The piston lifts a spray gun's needle when trigger air arrives; a spring returns it. Measure back from the floor of its 20.0 mm cylinder.

The bore is hard-anodised aluminium, parallel to 12.2. Air enters within 4 mm of the floor at 0.3 to 0.5 MPa. When shut, the needle's shoulder is at 5.2, with an M3 x 0.5 stub reaching 5.7 further back. The spring is 12.8 mm outside and 10 mm inside; its front end must sit at 7.5. An adjustable stop with a flat 8 mm face meets the piston at 14.7 when shut, and lets it travel up to 2.25 mm.

That stop can press forward with 300 N. Expect a million strokes a year, in air that may be damp. The needle will be screwed in and locked, so the piston must be held meanwhile. Quantity: 1,200 a year.

Damp air and a small M3 thread favour stainless 303, turned from bar.

The rim is 19.8 mm across and 6.5 mm long. Its groove, 3.15 mm wide with a 15.8 mm root, takes a 2.4 mm O-ring squeezed 12.5%, light enough to slide. At full lift the groove ends 11.8 mm from the floor, still inside the parallel bore.

The spring sits in a ring-shaped recess between 8 and 13.2 mm diameter. Its floor is 2.3 mm behind the front face, which puts the spring's end at 7.5 mm. Nesting it under the seal groove saves length and leaves a 1.3 mm wall.

The central boss is 9.5 mm long overall and so meets the stop at 14.7 mm. Its needle thread is blind, leaving 1.25 mm of solid metal under the stop's 300 N. Two flats, 7 mm apart, hold the piston while the needle is tightened.

The model, in FreeCAD:

```python
"""Piston. x runs back from its front face, which is 5.2 mm from the cylinder's floor when shut."""

from math import radians, tan

import FreeCAD as App
import Part
from FreeCAD import Vector


def slope(degrees):
    return tan(radians(degrees))


CYLINDER_D = 20
PISTON_D, PISTON_L, BOSS_D, BOSS_L, BOSS_AF, FLATS_X = CYLINDER_D - 0.2, 6.5, 8, 9.5, 7, 7
GROOVE_START, GROOVE_WIDTH, GROOVE_ROOT = 1.2, 3.15, 15.8
SPRING_FLOOR, SPRING_POCKET_D = 2.3, 13.2
CHAMFER = 0.3
THREAD_D, THREAD_PITCH, THREAD_END = 3, 0.5, 6.5
CORE_D, CORE_DEPTH, CORE_POINT = THREAD_D - THREAD_PITCH, 7.5, 118

X_AXIS = Vector(1, 0, 0)


def rod(start, end, diameter):
    """A cylinder along the x axis."""
    return Part.makeCylinder(diameter / 2, end - start, Vector(start, 0, 0), X_AXIS)


def sleeve(start, end, inner, outer=50):
    """A ring to take away: a groove, or a channel in a face."""
    return rod(start, end, outer).cut(rod(start, end, inner))


head = rod(0, PISTON_L, PISTON_D)
head = head.makeChamfer(CHAMFER, [e for e in head.Edges if isinstance(e.Curve, Part.Circle)])
boss = rod(0, BOSS_L, BOSS_D)
boss_end = max(boss.Faces, key=lambda f: f.CenterOfMass.x)
boss = boss.makeChamfer(CHAMFER, boss_end.Edges)

groove = sleeve(GROOVE_START, GROOVE_START + GROOVE_WIDTH, GROOVE_ROOT)
spring_pocket = sleeve(SPRING_FLOOR, PISTON_L, BOSS_D, SPRING_POCKET_D)

# Mills two flats on the boss
flats = [
    Part.makeBox(BOSS_L - FLATS_X, 2 * BOSS_D, BOSS_D, Vector(FLATS_X, -BOSS_D, z))
    for z in (-BOSS_AF / 2 - BOSS_D, BOSS_AF / 2)
]

core_tip = Part.makeCone(
    CORE_D / 2, 0, CORE_D / 2 / slope(CORE_POINT / 2), Vector(CORE_DEPTH, 0, 0), X_AXIS
)
tapped_hole = rod(0, THREAD_END, THREAD_D).multiFuse([rod(0, CORE_DEPTH, CORE_D), core_tip])

piston = head.fuse(boss).cut(groove).cut(spring_pocket)
for flat in flats:
    piston = piston.cut(flat)
piston = piston.cut(tapped_hole).removeSplitter()

result = piston
Part.show(result)
```
